- Purpose: hold a small outrunner motor behind the arm of a camera stabiliser, so the rotor just clears the arm.
- Datum: the arm's rear face, where this piece ends. The arm's ring is 37 mm outside and 29.5 mm inside, with 2.2 mm holes on a 33.2 mm circle at 60, 180 and 300°. M2×8 screws enter 4 mm.
- The motor's base, 27.5 mm across, sits 14.5 mm behind the datum. It has M3 threads in two pairs: 19 mm apart at 45° and 16 mm apart at 135°. All angles run anticlockwise, seen from the rotor's end. The rotor is also 27.5 mm across and turns inside this piece and the arm's ring.
- The shaft ends 2 mm behind the base, with a 6 mm clip on it.
- Three 1.1 mm leads leave side by side at 0°, centred 2.1 mm above the base's underside.
- Swing: a plate passes 44 mm from an axis that crosses the motor's at right angles, 23 mm ahead of the datum.
- Load: 20 N sideways, 44 mm ahead of the datum.
- 6,000 a year, outdoors.

The motor must sit true to the arm, so this is a turned 6061 cup with its bores cut from the open end. A register of 27.6 mm, 0.8 mm deep, centres the base. Above it the bore opens to 29.5 mm and gives the rotor 1 mm all round.

The floor is 2 mm. It takes a 1.45 mm countersink and brings the outside level with the shaft's end. Overall length is 16.5 mm, so the rear edge swings at about 43.5 mm radius and passes the plate by 0.5 mm.

The side load is only about 21 N on the worst rim screw, so two pockets between the screws thin the wall to 1.5 mm. The rim keeps its full 3.75 mm at the threads. A notch 8 mm wide and 7 mm high lets the leads out; its rounded end breaks into the bore over about 4.8 mm, enough for their 3.3 mm. The 9.5 mm centre hole clears the clip, but leaves just 0.1 mm to the nearer countersinks at the outer face.

The part in FreeCAD (millimetres):

```python
"""Motor cup. The outside of the floor is z = 0; the lead notch looks along +x."""

import math
import FreeCAD as App
import Part
from FreeCAD import Vector

RING_D = 37
RING_BORE = 29.5
RING_PCD = 33.2
RING_ANGLES = (60, 180, 300)
CUP_L, CUP_FLOOR, CUP_HOLE, EDGE = 16.5, 2, 9.5, 0.3
NOTCH_W, NOTCH_L, NOTCH_AT, NOTCH_R = 8, 7, 14.5, 2
REGISTER_PLAY, REGISTER_H = 0.1, 0.8  # centres the motor
RELIEF_WALL, RELIEF_W, RELIEF_ANGLES, RELIEF_SPAN = 1.5, 6, (120, 240), 86  # pockets between the rim screws
MOTOR_D = 27.5
MOUNT_PAIRS = ((19, 45), (16, 135))  # 2208 base pattern: spacing and angle of each M3 pair
M2 = (2, 0.4, 2.2, 0)
M3 = (3, 0.5, 3.4, 6.3)
EDGE_TAP = 4.8
EDGE_DRILL = 6


def polar(r, angle):
    return r * math.cos(math.radians(angle)), r * math.sin(math.radians(angle))


RING_HOLES = [polar(RING_PCD / 2, a) for a in RING_ANGLES]
MOUNT_HOLES = [polar(span / 2, a + half) for span, a in MOUNT_PAIRS for half in (0, 180)]


def revolved(points):
    """The solid of an (r, z) profile turned about the z axis."""
    points = [Vector(r, 0, z) for r, z in points]
    face = Part.Face(Part.makePolygon(points + points[:1]))
    return face.revolve(Vector(0, 0, 0), Vector(0, 0, 1), 360)


def tapped_hole(screw, tap, drill):
    """The room of a blind tapped hole that runs down from z = 0."""
    core = screw[0] - screw[1]
    return revolved([(0, 0), (0, -drill - 0.3 * core), (core / 2, -drill), (core / 2, -tap), (screw[0] / 2, -tap), (screw[0] / 2, 0)])


def arc_slot(r, width, start, end, z, height):
    """A round-ended slot along an arc about the z axis."""
    def at(radius, angle):
        return Vector(*polar(radius, angle), z)

    inner, outer, middle = r - width / 2, r + width / 2, (start + end) / 2
    start_tip = at(r, start) + Vector(*polar(width / 2, start - 90), 0)
    end_tip = at(r, end) + Vector(*polar(width / 2, end + 90), 0)
    wire = Part.Wire([
        Part.Arc(at(outer, start), at(outer, middle), at(outer, end)).toShape(),
        Part.Arc(at(outer, end), end_tip, at(inner, end)).toShape(),
        Part.Arc(at(inner, end), at(inner, middle), at(inner, start)).toShape(),
        Part.Arc(at(inner, start), start_tip, at(outer, start)).toShape(),
    ])
    return Part.Face(wire).extrude(Vector(0, 0, height))


hole = tapped_hole(M2, EDGE_TAP, EDGE_DRILL)
ledge = CUP_FLOOR + REGISTER_H
outside = RING_D / 2
bore = RING_BORE / 2
register = (MOTOR_D + REGISTER_PLAY) / 2

cup = revolved([
    (CUP_HOLE / 2, 0),
    (outside - EDGE, 0),
    (outside, EDGE),
    (outside, CUP_L - EDGE),
    (outside - EDGE, CUP_L),
    (bore + EDGE, CUP_L),
    (bore, CUP_L - EDGE),
    (bore, ledge),
    (register + EDGE, ledge),
    (register, ledge - EDGE),
    (register, CUP_FLOOR),
    (CUP_HOLE / 2, CUP_FLOOR),
])

for angle in RELIEF_ANGLES:
    cup = cup.cut(arc_slot(outside - RELIEF_WALL - RELIEF_W / 2, RELIEF_W, angle - RELIEF_SPAN / 2, angle + RELIEF_SPAN / 2, ledge, CUP_L))

notch = Part.makeBox(2 * NOTCH_W, NOTCH_W, NOTCH_L, Vector(NOTCH_AT, -NOTCH_W / 2, 0))
uprights = [e for e in notch.Edges if e.BoundBox.ZLength > NOTCH_L / 2]
cup = cup.cut(notch.makeFillet(NOTCH_R, uprights))

# the 90 degree countersink is as deep as its radius shrinks
sink = Part.makeCone(M3[3] / 2, M3[2] / 2, (M3[3] - M3[2]) / 2)
mount = Part.makeCylinder(M3[2] / 2, ledge).fuse(sink)
for x, y in MOUNT_HOLES:
    cup = cup.cut(mount.translated(Vector(x, y, 0)))

for x, y in RING_HOLES:
    cup = cup.cut(hole.translated(Vector(x, y, CUP_L)))

result = cup.removeSplitter()
Part.show(result)
```
